We need 400 covers a year to close the wiring room of an 85 mm round servo actuator against water jets and carry its two cable sockets. From the joint face rearward, the body enters with a 71.92 mm spigot, 5 mm long, which has its own O-ring; a 2 mm dowel stands out 3 mm at 73°, and eight M2.5 threads, 8.5 mm deep, lie on a 79 mm circle from 39.5°, for 25 mm screws. A wire saddle inside reaches 32.4 mm from the axis and 15.7 mm behind the joint. The sockets, at 22.5 mm radius and at 235° and 305°, have M16 × 1.5 threads 6 mm long, hexagons 20 mm across flats and O-rings under them; people plug cables in by hand.

The cover is turned from aluminium 7075-T6: hollowed in the first chucking, its back finished in the second, then milled for screws and sockets. At 400 a year that needs no die.

The 72 mm bore runs 16 mm deep, just past the wire saddle. Behind it the room narrows to 64 mm. The screw heads' notches reach in to 37 mm radius there, so 5 mm of wall stays beside them. With the wide bore carried on, 1 mm would be left.

The back is 4.5 mm thick, three pitches of the socket thread. Its middle is raised 3.5 mm over 73 mm diameter, which gives both sockets a flat sealing face and stays inside the notches. The notches are 3 mm deep and sink the 2.5 mm heads. Hands come here, so the notches' rims and mouth corners are broken by 0.2 mm. So is the outer edge of each notch's floor, which would otherwise leave 5 mm of sharp edge in the cover's skin; its bevel is straight and the skin round, so it grows to 0.27 mm in the middle.

CAD program (CadQuery, mm):

```python
"""Rear cover. z = 0 is its joint face, rearward is -Z, and angles count anticlockwise as seen from the body.

Only the stations Z_FACE, Z_COVER_JOINT, Z_RIM and Z_BACK are measured from the front face of the actuator's flange.
"""

import math
import cadquery as cq

EDGE = 0.5  # outside edges and lead-ins
BREAK = 0.3  # small edges
DEBURR = 0.2  # the edges of screw seats that a hand meets
CLEAR = {2.5: 2.9, 3: 3.4}
DRILL_POINT = 140
Z_FACE = 35.5  # output face
Z_COVER_JOINT = -65.5
Z_RIM = -86
LENGTH = 125  # over the cover's raised back, without the sockets
BODY_D = 85
BODY_SCREWS = 8
BODY_PCD = 79
BODY_THREAD = 2.5
BRAKE_JOINT_ANGLE = 17
COVER_JOINT_ANGLE = BRAKE_JOINT_ANGLE + 180 / BODY_SCREWS
NOTCH_W, NOTCH_DEPTH = 5, 3
NOTCH_MOUTH = math.sqrt(BODY_D**2 - NOTCH_W**2) / 2  # how far out a notch's flanks meet the body's skin
SPIGOT_D = 72
DOWEL_D, DOWEL_L, DOWEL_SLIP = 2, 6, 0.03  # ISO 2338, m6, tight in one piece and free in the next
COVER_DOWEL_ANGLE = 73
COVER_BACK_D, COVER_BACK_T, COVER_ROOM_D, COVER_BORE_DEPTH = 73, 4.5, 64, 16
SOCKET_R = 22.5
POWER_ANGLE = 235
SIGNAL_ANGLE = 305
SOCKET_THREAD = 16
Z_BACK = Z_FACE - LENGTH
COVER_L = Z_COVER_JOINT - Z_RIM
COVER_BACK = Z_BACK - Z_COVER_JOINT
COVER_FLOOR = COVER_BACK + COVER_BACK_T
COVER_OUTSIDE = [(BODY_D, 0, EDGE), (BODY_D, -COVER_L, BREAK), (COVER_BACK_D, -COVER_L), (COVER_BACK_D, COVER_BACK, EDGE)]
COVER_INSIDE = [(SPIGOT_D, 0, EDGE), (SPIGOT_D, -COVER_BORE_DEPTH, -1), (COVER_ROOM_D, -COVER_BORE_DEPTH, EDGE), (COVER_ROOM_D, COVER_FLOOR, -1), (0, COVER_FLOOR)]


def polar(radius, angle):
    return radius * math.cos(math.radians(angle)), radius * math.sin(math.radians(angle))


def bolt_circle(pcd, count, angle=0):
    return [polar(pcd / 2, angle + 360 * k / count) for k in range(count)]


def section(outside, inside=()):
    """Half section of a turned piece, for a revolve about Z."""
    points = [*outside, *reversed(inside)]
    outline = [(d / 2, z) for d, z, *_ in points]
    sketch = cq.Sketch().polygon([*outline, outline[0]])
    for d, z, edge in (p for p in points if len(p) == 3):
        corner = sketch.reset().vertices(cq.selectors.NearestToPointSelector((d / 2, z, 0)))
        sketch = corner.chamfer(edge) if edge > 0 else corner.fillet(-edge)
    return sketch.reset()


def point_length(d):
    return d / 2 / math.tan(math.radians(DRILL_POINT / 2))


def hole(contour):
    """A hole as a solid of revolution, its mouth at the origin."""
    points = [(0, 0), *((d / 2, z) for d, z in contour)]
    return cq.Workplane("XZ").polyline(points).close().revolve(360, (0, 0, 0), (0, 1, 0))


def dowel_hole(slip=0):
    """A reamed blind hole for half a dowel, down from the origin; the dowel stands on the floor of the tight one."""
    depth = DOWEL_L / 2 + (EDGE if slip else 0)
    return hole([(DOWEL_D + slip, 0), (DOWEL_D + slip, -depth), (DOWEL_D - 0.2, -depth), (DOWEL_D - 0.2, -depth - 1), (0, -depth - 1 - point_length(DOWEL_D - 0.2))])


def notches(z, angle, width=NOTCH_W):
    """The open seats of a body joint's screw heads."""
    return (
        cq.Workplane("XY", origin=(0, 0, z))
        .polarArray(BODY_PCD / 2 + NOTCH_W / 2, angle, 360, BODY_SCREWS)
        .slot2D(NOTCH_W + width, width)
    )


COVER_JOINT_HOLES = bolt_circle(BODY_PCD, BODY_SCREWS, COVER_JOINT_ANGLE)
COVER_DOWEL = polar(BODY_PCD / 2, COVER_DOWEL_ANGLE)
SOCKET_HOLES = [polar(SOCKET_R, POWER_ANGLE), polar(SOCKET_R, SIGNAL_ANGLE)]

cover = (
    cq.Workplane("XZ")
    .placeSketch(section([*COVER_OUTSIDE, (0, COVER_BACK)], COVER_INSIDE))
    .revolve(360, (0, 0, 0), (0, 1, 0))
)
cover = cover.cut(notches(-COVER_L, COVER_JOINT_ANGLE).extrude(NOTCH_DEPTH))

# The notches' edges are broken on the rim, at both corners of each mouth and on the floor's outer edge.
cover = cover.cut(notches(-COVER_L, COVER_JOINT_ANGLE, NOTCH_W + 2 * DEBURR).extrude(DEBURR, taper=45))
# It narrows inward at 45 degrees, and is DEBURR larger than the notch all round where the flanks meet the skin.
mouth = (
    cq.Workplane("XY")
    .wedge(NOTCH_W + 6 * DEBURR, 4 * DEBURR, 2 * NOTCH_DEPTH + 6 * DEBURR,
           4 * DEBURR, 4 * DEBURR, NOTCH_W + 2 * DEBURR, 2 * NOTCH_DEPTH + 2 * DEBURR)
    .rotate((0, 0, 0), (0, 0, 1), 90)
    .val()
)
cover = cover.cut(
    cq.Workplane("XY", origin=(0, 0, -COVER_L))
    .polarArray(NOTCH_MOUTH, COVER_JOINT_ANGLE, 360, BODY_SCREWS)
    .eachpoint(lambda loc: mouth.moved(loc), True)
)

cover = cover.cut(
    cq.Workplane("XY").pushPoints(COVER_JOINT_HOLES).circle(CLEAR[BODY_THREAD] / 2).extrude(-COVER_L)
)
cover = cover.cut(dowel_hole(DOWEL_SLIP).translate((*COVER_DOWEL, 0)))
cover = cover.cut(
    cq.Workplane("XY", origin=(0, 0, COVER_FLOOR))
    .pushPoints(SOCKET_HOLES)
    .circle(SOCKET_THREAD / 2)
    .extrude(-COVER_BACK_T)
)

result = cover
```
